- One of two swinging jaws on a robot's gripper.
- Datum: its pivot at the palm's middle; x outward, y along the pivot, z forward.
- Pivot: a 10 mm shaft, 90 long, cross-drilled 3 mm at y = ±40.5. The shaft drives the jaw.
- Palm and bush flanges fill y = ±35.9. The palm reaches out to x = 10.5 and forward to z = 16.
- A gear case fills y = ±35 from x = -10 inward, up to z = 51.
- Swing: 13.3° inward, 14.9° outward.
- A grip pad, 82 mm along y, sits on a flat at x = 8 from z = 85 to 115. It has M3 threads at y = ±24, z = 107.
- Torque 15 N m at peak, or 140 N at the pad's tip.
- Mud, knocks. 50 a year.

The jaw has to straddle the palm, pass the gear case and end in a flat for the pad. I mill it from 6061 as a 6 mm web between two 9 mm lugs.

The lugs stand 72 mm apart, which leaves 0.1 mm at each bush flange. The web lies outside the pivot, from x = 8 to 14. When the jaw shuts, it still passes the gear case by about 6 mm. It starts at z = 22, so it clears the palm when the jaw opens.

The lugs run on as ribs that taper out by z = 79, as the bending does. A 52 × 38 mm window takes weight out of the web. Beside it, 140 N at the tip gives about 20 MPa.

Both lugs are reamed in line, and a 3 mm pin through each takes the shaft's torque. The pad's two M3 screws are countersunk from outside. A shallow groove across the outside takes a pull line.

CAD program (CadQuery, mm):

```python
"""Right jaw. About its pivot: a web with a window, between two lugs that straddle the palm."""

import cadquery as cq

PIVOT_D = 10
JAW_X, JAW_T, JAW_H, JAW_L, LUG_T, WEB_FROM = 8, 6, 90, 115, 9, 22  # from the pivot
WINDOW = (44, 82, -36, 16)
PAD_FROM = 85
PAD_CREST = 107
SCREW_D, SCREW_HOLE = 3, 3.4
SIDES = (1, -1)


def block(xs, ys, zs):
    size = [b - a for a, b in (xs, ys, zs)]
    return cq.Workplane("XY", origin=(xs[0], ys[0], zs[0])).box(*size, centered=False)


def corner(x, z):
    """Selects the edge along y that passes through (x, z)."""
    return cq.selectors.NearestToPointSelector((x, 0, z))


JAW_PIN_Y = JAW_H / 2 - LUG_T / 2

out, h = JAW_X + JAW_T, JAW_H / 2
z0, z1, y0, y1 = WINDOW

jaw = (
    cq.Workplane("XZ", origin=(0, h, 0))
    .polyline([(-10, -10), (out, -10), (out, JAW_L), (JAW_X, JAW_L), (JAW_X, PAD_FROM - 8), (-10, 10)])
    .close()
    .extrude(JAW_H)
    .edges(corner(-10, -10)).fillet(9)
    .edges(corner(out, -10)).fillet(3)
    .edges(corner(out, JAW_L)).chamfer(2)
    .edges(corner(JAW_X, PAD_FROM - 8)).fillet(16)
    .edges(corner(-10, 10)).fillet(8)
)

# room for the palm between the lugs, and below the web
jaw = jaw.cut(block((-11, JAW_X), (LUG_T - h, h - LUG_T), (-11, JAW_L)))
jaw = jaw.cut(
    block((JAW_X, out), (LUG_T - h, h - LUG_T), (-11, WEB_FROM)).edges("|X and >Z").fillet(5)
)

jaw = jaw.cut(block((JAW_X, out), (y0, y1), (z0, z1)).edges("|X").fillet(5))
jaw = jaw.cut(block((out - 1, out), (-h, h), (JAW_L - 18, JAW_L - 14)))  # groove for a pull line

# pivot, its pins and the pad's countersunk screws
jaw = (
    jaw.copyWorkplane(cq.Workplane("XZ", origin=(0, -h, 0)))
    .hole(PIVOT_D + 0.02)
    .copyWorkplane(cq.Workplane("YZ", origin=(out, 0, 0)))
    .pushPoints([(s * JAW_PIN_Y, 0) for s in SIDES])
    .hole(3)
    .copyWorkplane(cq.Workplane("YZ", origin=(out, 0, 0)))
    .pushPoints([(y, PAD_CREST) for y in (-24, 24)])
    .cskHole(SCREW_HOLE, 2.24 * SCREW_D, 90)
)

result = jaw
```
